Seven fluid lines enter a robot's spray gun through this plate, which closes the foot of a hollow plastic support. Heights count from the joint face on the wrist, places from the wrist axis. Paint (7, 0) and three pilots (-4, 17), (-20, 9), (24, 0) come through ports up to 4 mm; waste (-20, -9) and two airs (13, 18), (13, -18) through 6 to 6.5 mm. Pressure is 10 bar at most, and each joint must seal when the gun is set down. Above stand push-in fittings with 6 mm studs, M5 at (24, 0) and M10 × 1 elsewhere. Two 5 mm dowels at (-16, 22) and (0, -27) enter by 12. The support has a 101 mm bore and a 115.4 mm collar whose underside lies at 2.5; a locking ring with 116.4 mm of room presses it down. Four M3 screws come through the support radially at height 10, at 45 degrees to the axes. An M5 ball plunger at (-38, 0) must earth the plate. Yearly need: 250.

Every line needs a face seal below and a fitting's thread above, so the thickness has to hold both. I make it 13 mm: a pocket 1.15 deep for the O-ring, then the port, then 7.5 mm of thread from the top. The pocket squeezes a 1.5 mm cord by 23 %. It is 2.5 % narrower than its ring and so keeps it when the gun is lifted off.

Only a rim 2.5 mm thick and 116 across goes under the support's collar, where the locking ring clamps it. The rest is a spigot of 100.5 mm in the 101 bore, deep enough for the four radial M3 threads.

The plate is turned from 6061-T6 bar and drilled from both faces. Aluminium is light and carries the earth, so the threads are masked from the anodising to let the plunger's conduct. The dowel holes are 5.1 mm, right through, with a 1 mm chamfer to find the dowels.

CAD program (CadQuery, mm):

```python
"""Gun plate. Its joint face, from which the brief counts heights, lies at z = 12; z rises into the support."""

import math
import cadquery as cq


def sin(a): return math.sin(math.radians(a))


def cos(a): return math.cos(math.radians(a))


def tan(a): return math.tan(math.radians(a))


UP = (0, 0, 1)
DOWN = (0, 0, -1)
POINT = 118
CORD = 1.5
SEAL_POCKET, SEAL_GRIP = 1.15, 0.975  # a pocket is narrower than its ring, which therefore stays in

# The fluid lines through the support: x, y, tube and the port in this plate
LINES = {
    "paint": (7, 0, 10, 4),  # thick-walled, since the pressure on its sliding tip loads it as a column
    "dump": (-20, -9, 8, 6),
    "atomizing": (13, 18, 10, 6.5),
    "fan": (13, -18, 10, 6.5),
    "trigger": (-4, 17, 6, 4),
    "dump pilot": (-20, 9, 6, 4),
    "regulator pilot": (24, 0, 4, 2.5),
}
FITTING_STUD = 6


def fitting_thread(tube):
    return (10, 1) if tube > 4 else (5, 0.8)


def port_seal(port):
    return 7 if port > 4 else 5


JOINT_Z = 12
PLATE_Z = 14.5
SPIGOT_Z = 25
CLAMPED_D, SKIRT_BORE, SKIRT_SCREW_Z = 116, 101, 22
BASE_DOWELS = [(-16, 22), (0, -27)]
BASE_DOWEL_D = 5
BOND_AT = (-38, 0)
BOND_THREAD = (5, 0.8)
gun_plate_outside = [(CLAMPED_D - 1, JOINT_Z), (CLAMPED_D, JOINT_Z + 0.5), (CLAMPED_D, PLATE_Z), (SKIRT_BORE - 0.5, PLATE_Z),
                     (SKIRT_BORE - 0.5, SPIGOT_Z - 0.6), (SKIRT_BORE - 1.7, SPIGOT_Z)]
SKIRT_ANGLES = range(45, 360, 90)


def turned(corners):
    """A turned solid from (diameter, z) corners."""
    return cq.Workplane("XZ").polyline([(d / 2, z) for d, z in corners]).close().revolve(360, (0, 0), (0, 1))


def bore(at, along, d, depth, mouth=()):
    """A drilled hole from 'at' along 'along'; mouth: the (diameter, depth) corners before the plain bore."""
    tip = depth + d / 2 / tan(POINT / 2)
    shape = turned([(0, 0), *(mouth or [(d, 0)]), (d, depth), (0, tip)])
    return shape.val().moved(cq.Plane(at, normal=along).location)


def tapped(at, along, d, pitch, depth):
    drill_d = d - pitch
    return bore(at, along, drill_d, depth + 1.5 * pitch + 0.1, [(d, 0), (d, depth), (drill_d, depth)])


plate = turned([(0, JOINT_Z), *gun_plate_outside, (0, SPIGOT_Z)])

for x, y, tube, port in LINES.values():
    pocket_d = round((port_seal(port) + 2 * CORD) * SEAL_GRIP, 1)
    pocket = cq.Workplane("XY", origin=(x, y, JOINT_Z)).circle(pocket_d / 2).extrude(SEAL_POCKET)
    plate = (
        plate
        .cut(tapped((x, y, SPIGOT_Z), DOWN, *fitting_thread(tube), FITTING_STUD + 1.5))
        .cut(bore((x, y, JOINT_Z), UP, port, 7))
        .cut(pocket)
    )

dowel_d = BASE_DOWEL_D + 0.1
for x, y in BASE_DOWELS:
    plate = plate.cut(bore((x, y, JOINT_Z), UP, dowel_d, SPIGOT_Z - JOINT_Z + 2, [(dowel_d + 2, 0), (dowel_d, 1)]))

plate = plate.cut(tapped((*BOND_AT, JOINT_Z), UP, *BOND_THREAD, SPIGOT_Z - JOINT_Z + 2))

for a in SKIRT_ANGLES:
    at = (SKIRT_BORE / 2 * cos(a), SKIRT_BORE / 2 * sin(a), SKIRT_SCREW_Z)
    plate = plate.cut(tapped(at, (-cos(a), -sin(a), 0), 3, 0.5, 9))

result = plate
```
